Inside each of a robot's two camera housings, this piece holds the camera behind its window. Both cameras must look at the same gauge. Two per robot, 400 a year.

Datum: back face of the window plate and the lens axis; x rearward, y sideways, z up.
- Window plate: two M3 threads, 4.8 deep, at y ±8, z -47.
- Camera: flat underside at z -30, with M3 threads at x 30 and 70, y 0. The heavier one weighs 0.32 kg, with its middle at x 58.
- Lens axis square to the plate within 0.2 degrees.
- Room: housing floor at z -55. Nuts of lamp and wiper or microphone, at z -39, come within 17 of the middle on both sides.
- Kerb shocks of 4 g. Dry air.
- Camera and sled go in as one, with the screws driven from the rear.

Two cameras that must agree need a true right angle. A bent sheet can be a degree out, which is 175 mm at 10 m. So the sled is an L milled from 6061 bar, with both seating faces cut to size.

That squares the lens axis up and down, but not sideways. Left to itself, the camera can turn on its two screws: 0.2 mm of play each way in both 3.4 holes, 40 apart, is 0.57 degrees, or 100 mm at 10 m, where 0.2 degrees is allowed. So camera and sled are joined on the bench, in a fixture that holds the camera's flat side square to the upright's front face, within 0.1 mm over 60, while these two screws are tightened. That is 0.1 degrees, half of what is allowed. A spare camera is sent out on its sled, squared in the same fixture.

The shelf is 80 × 30 × 6, under the camera. The upright, also 6 thick, reaches 24 down, 1 mm short of the housing's floor. The width of 30 leaves 2 mm to the nuts on each side.

At 4 g the camera weighs 0.32 × 9.81 × 4 = 12.6 N. It acts 52 mm behind the upright and turns the shelf's end, with the upright's own bending, by about 0.04 degrees, well inside the 0.2 allowed.

The inside corner has a 6.5 radius, which suits a stout cutter and ends above the heads of the two M3 screws. Four 3.4 holes take the screws; those in the upright are open to a long key from the rear.

CAD program (build123d, mm):

```python
"""Camera sled. x = 0 is the window plate's back face; z = 0 lies 10 below the lens axis."""

import math
from build123d import *

SLED, SLED_T, SLED_Z, SLED_SCREWS, BLOCK_SCREWS = (80, 30, 24), 6, -20, [(-8, -37), (8, -37)], (30, 70)
CLEAR = {3: 3.4, 4: 4.5, 5: 5.5, 6: 6.6, 8: 9}
SUNK = (Align.CENTER, Align.CENTER, Align.MAX)
REAR = (1, 0, 0)


def rounded(points):
    """A polygon of (x, y) or (x, y, corner radius)."""
    face = Face(Wire.make_polygon([(p[0], p[1], 0) for p in points]))
    for p in points:
        if len(p) > 2 and p[2] > 0:
            face = face.fillet_2d(p[2], [min(face.vertices(), key=lambda v: math.dist((v.X, v.Y), p[:2]))])
    return face if face.normal_at().Z > 0 else -face


def facing(point, normal=(0, 0, 1), x=None):
    """A place on a face, with z pointing out of it."""
    return Plane(point, x_dir=x, z_dir=normal).location


def drilled(places, d, depth):
    with Locations(*places):
        Cylinder(d / 2, depth, align=SUNK, mode=Mode.SUBTRACT)


with BuildPart() as sled:
    with BuildSketch(Plane.XZ):
        add(rounded([(SLED[0], SLED_Z), (0, SLED_Z), (0, SLED_Z - SLED[2]), (SLED_T, SLED_Z - SLED[2]), (SLED_T, SLED_Z - SLED_T, 6.5), (SLED[0], SLED_Z - SLED_T)]))
    extrude(amount=SLED[1] / 2, both=True)
    drilled([facing((SLED_T, y, z), REAR) for y, z in SLED_SCREWS] + [Pos(x, 0, SLED_Z) for x in BLOCK_SCREWS], CLEAR[3], SLED_T)  # a fixture squares the camera while its two screws are tightened

result = sled.part
```
